We need the part that encloses a flat servo motor's stator, holds its core and leads its heat down. Heights are from the top face of the ring it rests on.
- Ring: outside 107.46 mm h7, for centring, down to a 110 mm shoulder at -2.7 mm. Four 3.4 mm holes on a 102 mm circle lead to M3 threads that start at -8.5 mm.
- Core: 24 loose steel teeth, together 96.09 mm in diameter, from -2.3 to 13.7 mm. Hold them against 2 N m; the winding may reach 130 °C.
- Coil ends: up to 17.7 mm high and 46.5 mm from the axis, with a 0.25 mm paper liner over them.
- Rotor: enters from above; its 64 mm rim turns at 18.5 to 21 mm.
- Room: 56 mm radius; a strip sweeps past at 22 mm.
- Heat: 22 W.
- Clean-room air, isopropanol.
- Yearly number: 300.

Loose teeth need a hoop round them, so this is an upturned cup with a shrink fit. It is turned from aluminium 6061-T6, which conducts the heat, and nickel-plated. Register and core seat are cut in one chucking.

The seat is 96 mm, toleranced 0 to -0.035, so it is 0.09 to 0.125 mm tight. At 140 °C it has grown 0.000023 × 96 × 120 = 0.26 mm and drops over the core until a 1 mm ledge stops it. Aluminium outgrows steel by 0.0011 mm/K, so the grip fades near 100 °C. Above that, epoxy in the joint carries 2 N m / 0.048 m = 42 N over about 4,000 mm².

The roof is 1.5 mm thick and leaves 0.55 mm between liner and coil ends. Its 65.5 mm opening clears the rotor's rim by 0.75 mm.

Screw heads sink into 6 mm counterbores, 3.3 mm deep. The 110 mm outside leaves 1 mm of metal on both sides of them.

CAD program (CadQuery, mm):

```python
"""Housing. z = 0 is its lower rim, 2.5 mm below the top face of the ring it rests on."""

import cadquery as cq

CLEAR = {2.5: 2.9, 3: 3.4, 4: 4.5}
COUNTERBORE = {2.5: 5, 3: 6}
EDGE = 0.4
LEAD_IN = 0.5
RING_Z = 18.5
MOAT_OD = 94
BODY_D, RING_H, HOUSING_H, OPENING_D = 110, 6, 22.5, 65.5
TIE_CIRCLE, TIE_SINK = 102, 3.3
REGISTER_D = 107.5
REGISTER_H = 2.5
ROOF_T = 1.5
HOUSING_Z = RING_Z + RING_H
CORE_OD = 96
CORE_H = 16
CORE_Z = 24.7

LEDGE_Z = CORE_Z + CORE_H - HOUSING_Z
HOUSING_SECTION = [
    (REGISTER_D, 0, EDGE), (BODY_D, 0, EDGE), (BODY_D, HOUSING_H, LEAD_IN), (OPENING_D, HOUSING_H, EDGE),
    (OPENING_D, HOUSING_H - ROOF_T, 0), (MOAT_OD, HOUSING_H - ROOF_T, 0), (MOAT_OD, LEDGE_Z, 0),
    (CORE_OD, LEDGE_Z, 0), (CORE_OD, REGISTER_H, LEAD_IN), (REGISTER_D, REGISTER_H, 0)]


def turned(section):
    body = (
        cq.Workplane("XZ")
        .polyline([(d / 2, z) for d, z, _ in section])
        .close()
        .revolve(360, (0, 0, 0), (0, 1, 0))
    )
    for d, z, size in section:
        if size:
            body = (
                body.edges("%CIRCLE")
                .filter(lambda e: abs(e.radius() - d / 2) < 1e-3 and abs(e.Center().z - z) < 1e-3)
                .chamfer(size)
            )
    return body


result = (
    turned(HOUSING_SECTION)
    .faces(">Z")
    .workplane(origin=(0, 0, HOUSING_H))
    .polarArray(TIE_CIRCLE / 2, 0, 360, 4)
    .cboreHole(CLEAR[3], COUNTERBORE[3], TIE_SINK)
)
```
